A servo's output shaft takes 0.45 N m at stall from a 10-tooth pinion and turns an arm. Heights start at the lower bearing's thrust cone. That bearing is 1.80 mm in bore, up to 2.7, and its 118° cone narrows to a 1.40 mm hole that leads down to the sensor; the upper one is 6.00 mm, from 10.0 to 11.4, and takes upward pull on its lower face. The pinion has module 0.3 and shift +0.5, lies 6.75 mm away with its leaves between 5.55 and 8.7, and needs a 3.5 to 1 step. Between the lower bearing and 5.7 a loose gear of 1.80 mm bore idles on the shaft. A sensor below −0.8 has a hole of 1.27 mm with flats 0.87 mm apart, to be turned without play. Above 12.0 comes the standard 25-tooth, 5.9 mm spline, 3.7 mm long, with an M2.5 screw reaching down to 12.0. Fixed blocks between 8.75 and 10.0, more than 3.7 mm from the axis, limit the swing to 90° each way; their flat faces lie in one plane, which passes 1.1 mm from the axis on the pinion's side. Yearly: 50,000.

Wheel, shaft, spline and stop all carry the full torque, so I make them one piece and have no joint to slip. Cutting that from bar would be slow and wasteful; at 50,000 a year metal injection moulding forms teeth, spline and flats at once. The steel is 42CrMo4, hardened for the 86 N on the teeth and the thin spindle.

The wheel has 35 teeth and is 2.8 mm thick, with a shift of −0.5 to suit the pinion. A lug 2.2 mm wide and 1.2 mm high stands on it and meets the blocks face on, since a pin would touch only along a line.

Journal and spindle are ground to 5.97 and 1.78 mm, for running play. A 6.9 mm collar takes a pull against the upper bearing, and the spindle's cone takes a push. Each has 0.05 mm of play. The tip is 1.3 mm with flats at 0.9, so the sensor's hole grips it by 0.03 mm. The M2.5 thread is tapped 4.5 mm deep.

CAD program (CadQuery, mm):

```python
"""Output gear. z = 0 is the wheel's underside, 5.8 above the lower bearing's thrust cone.

The height constants count from 0.4 below the servo's base instead, and put that cone at THRUST_Z = 19.0.
"""

from math import acos, cos, degrees, pi, radians, sin, tan
import cadquery as cq

HEIGHT = 29.7
WALL = 1.1
BASE_Z = 0.4
HIGH_TOP = BASE_Z + HEIGHT
LEAD_IN = 0.3
SMALL_LEAD_IN = 0.15
MODULE = 0.3
TOP_WHEEL = (35, -0.5, 10.8, 0.02)
OUTPUT_WHEEL = TOP_WHEEL
PRESSURE_ANGLE, GEAR_ROOM_R = 20, 5.7
OUTPUT_WHEEL_T = 2.8
CENTRE_PINION_L = 2.95
CENTRE_BORE = 1.8
END_PLAY = 0.05
CENTRE_GEAR_Z = 21.75
OUTPUT_GEAR_Z = CENTRE_GEAR_Z + CENTRE_PINION_L + 2 * END_PLAY
CEILING = HIGH_TOP - WALL
BUSH_BORE = 6.0
THRUST_Z = 19.0
DRILL_POINT = 118
JOURNAL_D, SPINDLE_D, COLLAR_D, SPLINE_Z = BUSH_BORE - 0.03, CENTRE_BORE - 0.02, 6.9, 31.0
KEY_D, KEY_FLATS, KEY_END_Z = 1.3, 0.9, 16.0  # the spindle's tip, which turns the potentiometer
LUG_W = 2.2
LUG_H = 1.2
SPLINE_TEETH, SPLINE_D, SPLINE_ROOT_D, SPLINE_LAND, SPLINE_L = 25, 5.9, 5.3, 0.1, 3.7  # 25T servo spline, a push fit in the horn
TAP_DRILL_D, TAP_DRILL_DEPTH, TAP_DEPTH = 2.05, 5.5, 4.5
SPLINE_TOP = SPLINE_Z + SPLINE_L - OUTPUT_GEAR_Z  # above the wheel's underside
HORN_ANGLE = 33.5
HORN_SCREW_D = 2.5


def level(z):
    return cq.Workplane("XY", origin=(0, 0, z))


def polar(radius, angle):
    return radius * cos(angle), radius * sin(angle)


def tip_d(gear):
    return gear[2]


def teeth(gear, oversize=0.0):
    """Involute outline with rounded roots and a tooth on +x."""
    count, shift, outside, backlash = gear
    pitch_r, alpha = MODULE * count / 2, radians(PRESSURE_ANGLE)
    base_r, tip_r, root_r = pitch_r * cos(alpha), (outside + oversize) / 2, pitch_r + MODULE * (shift - 1.25)
    thickness = MODULE * (pi / 2 + 2 * shift * tan(alpha)) - backlash

    def half(radius):
        roll = acos(min(base_r / radius, 1))
        return thickness / (2 * pitch_r) + tan(alpha) - alpha - tan(roll) + roll

    round_r = root_r + 0.25 * MODULE
    foot_r = base_r if base_r > round_r + 0.1 * MODULE else round_r
    flank = (foot_r, (foot_r + tip_r) / 2, tip_r)
    outline = level(0).moveTo(*polar(foot_r, -half(foot_r)))
    for k in range(count):
        at, step = 2 * pi * k / count, 2 * pi / count
        rise, fall = [polar(r, at - half(r)) for r in flank], [polar(r, at + half(r)) for r in reversed(flank)]
        gap = [polar(round_r, at + half(round_r)), polar(root_r, at + step / 2), polar(round_r, at + step - half(round_r))]
        outline = (
            outline.threePointArc(rise[1], rise[2])
            .threePointArc(polar(tip_r, at), fall[0])
            .threePointArc(fall[1], fall[2])
        )
        if foot_r > round_r:
            outline = outline.lineTo(*gap[0])
        outline = outline.threePointArc(gap[1], gap[2])
        if foot_r > round_r:
            outline = outline.lineTo(*polar(foot_r, at + step - half(foot_r)))
    return outline.close()


def spline_points():
    """Corners of the 25T spline, with a tooth on +x."""
    step = 2 * pi / SPLINE_TEETH
    corners = [(SPLINE_D, -SPLINE_LAND), (SPLINE_D, SPLINE_LAND), (SPLINE_ROOT_D, 0.5 - SPLINE_LAND), (SPLINE_ROOT_D, 0.5 + SPLINE_LAND)]
    return [polar(d / 2, (k + share) * step) for k in range(SPLINE_TEETH) for d, share in corners]


def turned(*points):
    """A body of revolution about z from its half section (radius, z)."""
    return cq.Workplane("XZ").polyline(points).close().revolve(360, (0, 0, 0), (0, 1, 0))


def bore(d, z0, z1, lead0=0.0, lead1=0.0):
    """The room of a hole from z0 to z1, with a lead-in at either end."""
    r = d / 2
    start = [(r + lead0, z0), (r, z0 + lead0)] if lead0 else [(r, z0)]
    end = [(r, z1 - lead1), (r + lead1, z1)] if lead1 else [(r, z1)]
    return turned((0, z0), *start, *end, (0, z1))


def cone_h(d0, d1):
    """The height of a drill's cone between two diameters."""
    return (d0 - d1) / 2 / tan(radians(DRILL_POINT / 2))


def key_plan(grip=0.0):
    """The section of the spindle's tip; with grip, the hole that holds it."""
    return cq.Sketch().circle((KEY_D - grip) / 2).rect(2 * KEY_D, KEY_FLATS - grip, mode="i")


def journal_profile(stock=0.0):
    """Half section of the journal and its thrust collar, upward; z = 0 is the wheel's underside."""
    r, collar, top = JOURNAL_D / 2 + stock, CEILING - END_PLAY - OUTPUT_GEAR_Z + stock, SPLINE_Z - OUTPUT_GEAR_Z
    return [(COLLAR_D / 2, collar), (r, collar), (r, top - SMALL_LEAD_IN), (SPLINE_ROOT_D / 2, top)]


def spindle_profile(stock=0.0):
    """Half section of the spindle, upward from its thrust cone to the wheel."""
    r, thrust = SPINDLE_D / 2 + stock, THRUST_Z + END_PLAY - OUTPUT_GEAR_Z - stock
    return [(KEY_D / 2, thrust - cone_h(CENTRE_BORE, KEY_D)), (r, thrust - cone_h(CENTRE_BORE, 2 * r)), (r, -SMALL_LEAD_IN), (r + SMALL_LEAD_IN, 0)]


def output_gear_blank(stock=0.0):
    """Before tapping; stock is left on the faces that are ground. The stop lug points to +x."""
    end, spline, c = KEY_END_Z - OUTPUT_GEAR_Z, SPLINE_Z - OUTPUT_GEAR_Z, LEAD_IN
    top, spindle = SPLINE_TOP, spindle_profile(stock)
    key = (
        level(end)
        .placeSketch(key_plan())
        .extrude(spindle[0][1] - end)
        .faces("<Z")
        .edges()
        .chamfer(SMALL_LEAD_IN)
    )
    splined = (
        level(spline - c)
        .polyline(spline_points())
        .close()
        .extrude(SPLINE_L + c)
        .rotate((0, 0, 0), (0, 0, 1), HORN_ANGLE - 90)
        .intersect(turned((0, 0), (BUSH_BORE / 2, 0), (BUSH_BORE / 2, top - 1.5 * c), (BUSH_BORE / 2 - 1.5 * c, top), (0, top)))
    )
    lug = (
        level(OUTPUT_WHEEL_T)
        .center(GEAR_ROOM_R / 2, 0)
        .rect(GEAR_ROOM_R, LUG_W)
        .extrude(LUG_H)
        .intersect(level(OUTPUT_WHEEL_T).circle(tip_d(OUTPUT_WHEEL) / 2 - END_PLAY).extrude(LUG_H))
    )
    return (
        teeth(OUTPUT_WHEEL)
        .extrude(OUTPUT_WHEEL_T)
        .union(lug)
        .union(turned((0, spindle[0][1]), *spindle, (COLLAR_D / 2, 0), *journal_profile(stock), (0, spline)))
        .union(key)
        .union(splined)
        .cut(bore(TAP_DRILL_D - 4 * stock, top - TAP_DRILL_DEPTH, top))
    )


result = output_gear_blank().cut(bore(HORN_SCREW_D, SPLINE_TOP - TAP_DEPTH, SPLINE_TOP, 0, SMALL_LEAD_IN))
```
